This is the outer length of a drone's folding arm, carrying a rotor pod that pulls upward with up to 160 N at 387 mm from the fold's pin. Measured from that pin, a hinge sleeve of 38.2 mm bore holds it from 18 to 96 mm, with upright M4 bolts at 27 and 42 mm and an M3 screw from each side at 75 mm; the pod's clamp, of the same bore, holds it from 275 mm to a step at 340 mm, with an M3 locating screw from below at 329 mm. Power and signal leads run through it, it works in spray and rain, and 800 are needed a year.

Bending sizes this tube. At the sleeve's mouth the lever is 387 − 96 = 291 mm, so 160 N gives 47 N m. A 38.1 mm tube with a 1.2 mm wall has a section modulus of 1,244 mm³, which makes 37 MPa. The end rises about 0.8 mm. 6061-T6 has ample strength for that, and the thin wall leaves a 35.7 mm bore for the leads. The two M4 bolts cross the middle of it, so the leads pass beside them, where just under 16 mm is free at each side.

It is sawn to 322 mm, drilled in a jig and anodised. The bolt holes are 4.1 mm and lie inside the sleeve, where the hinge shares the load. The side holes at 75 mm sit near the neutral axis.

A single 3.1 mm hole under the pod's end takes the locating screw. Drilled in the same jig as the others, it sets the pod upright to the fold.

CAD program (build123d, mm):

```python
"""Arm tube. z runs outward along the arm from the fold's pin, and y points up."""

import math
from build123d import *

POD_R = 500 * math.sqrt(2)  # the pods stand on a 1000 square
TUBE_D = 38.1
ARM_WALL = 1.2
FOLD_R = 320
CROSS_HOLE = 4.1
TONGUE_SEAT = 18
TONGUE_BOLTS = (27, 42)
SLEEVE_SCREW_X, LOCATING_HOLE = (-38.5, 75), 3.1  # 75 is this tube's: a screw at each side of the hinge sleeve stands in its wall; -38.5 is for the arm's inner tube
ARM_END = 47  # the tube ends this far from the pod's axis
POD_SCREW_X = -58  # from below into the tube's wall: it sets the pod upright
CUT = Mode.SUBTRACT


def sin(angle):
    return math.sin(math.radians(angle))


def cos(angle):
    return math.cos(math.radians(angle))


def polar(radius, angle):
    return radius * cos(angle), radius * sin(angle)


def rod(d, start, end, mode=Mode.ADD):
    """A round boss or a drilled hole between two points."""
    way = Vector(end) - Vector(start)
    with Locations(Plane(start, z_dir=way).location):
        Cylinder(d / 2, way.length, align=(Align.CENTER, Align.CENTER, Align.MIN), mode=mode)


def post(d, z0, z1, places=((0, 0),), mode=Mode.ADD):
    """Bosses or holes along z."""
    with Locations(*[(x, y, (z0 + z1) / 2) for x, y in places]):
        Cylinder(d / 2, abs(z1 - z0), mode=mode)


def make_tube(d, wall, start, end, holes=()):
    """A length of tube along z. Holes are (z, diameter, angle round the tube, through both walls)."""
    with BuildPart() as tube:
        post(d, start, end)
        post(d - 2 * wall, start, end, mode=CUT)
        for z, size, angle, through in holes:
            rod(size, (*polar(d, angle), z), (*polar(-d * through, angle), z), CUT)
    return tube.part


ARM_TUBE = (TUBE_D, ARM_WALL, TONGUE_SEAT, POD_R - ARM_END - FOLD_R,
            [*[(x, CROSS_HOLE, 90, True) for x in TONGUE_BOLTS], (SLEEVE_SCREW_X[1], LOCATING_HOLE, 0, True), (POD_R + POD_SCREW_X - FOLD_R, LOCATING_HOLE, 270, False)])

result = make_tube(*ARM_TUBE)
```
